- Packing piece between a servo's horn and the arm link that it turns, in a desktop robot.
- The horn is an aluminium disc 20 mm across with four M3 threads on a 14 mm circle. Its centre screw has a head 5.7 mm across and must be reachable through the packing.
- The link is a 5 mm plate with a round end 31 mm across and the same four holes. Its face lies 5 mm from the horn's.
- Torque through the joint: up to 1.27 N m at stall. Sideways swings of the arm try to rock the link on the horn.
- Dry indoor use, 150 pieces a year.

Four loose tubes would fill the 5 mm gap, but the link would then rock on four small rings. A full disc bears on the horn's whole face, and those 20 mm are the width that resists rocking. The disc's outer 5.5 mm overhangs the horn and only stiffens the link's round end.

The gap matches a stock sheet, so the disc is laser-cut from 5 mm acrylic and needs no facing. The sheet is gauged before it is cut and must measure 4.75 to 5.25 mm, since its thickness sets how far the link stands from the horn. Its outside follows the link's end at 15.5 mm radius.

The four screw holes are drilled to 3.1 mm in a jig. Close holes make the M3 screws centre horn, disc and link on one axis. They pass right through into the horn's metal threads, so the acrylic carries no thread. At stall each screw takes 1.27 / (4 × 0.007) = 45 N sideways.

The centre hole is 6.5 mm, which leaves 0.4 mm round the horn screw's head.

The part in OpenSCAD (millimetres):

```openscad
// Shoulder disc.

$fn = 96;

SHEET = 3;
LINK_SHEET = 5;                              // upper arm, rocker, rods and jaws, which are twisted or pushed
M3_CLOSE = 3.1;
SERVO_HORN = 16;
HORN_R = 7;
HORN_ACCESS = 6.5;
CHEEK_Y = 32;
ARM_HUB = 15.5;
UPPER_Y = 9;
HORN_Y = CHEEK_Y + SHEET - SERVO_HORN;
UPPER_OUT = UPPER_Y + LINK_SHEET;

function polar(r, angle) = [r * cos(angle), r * sin(angle)];

HORN_POINTS = [for (k = [0:3]) polar(HORN_R, 90 * k)];

module holes(d, points) {
    for (p = points)
        translate(p)
            circle(d = d);
}

// Drilled close, so that the horn's four screws centre the piece.
module horn_holes() {
    holes(HORN_ACCESS, [[0, 0]]);
    holes(M3_CLOSE, HORN_POINTS);
}

module disc() {
    linear_extrude(height = HORN_Y - UPPER_OUT)
        difference() {
            circle(r = ARM_HUB);
            horn_holes();
        }
}

disc();
```
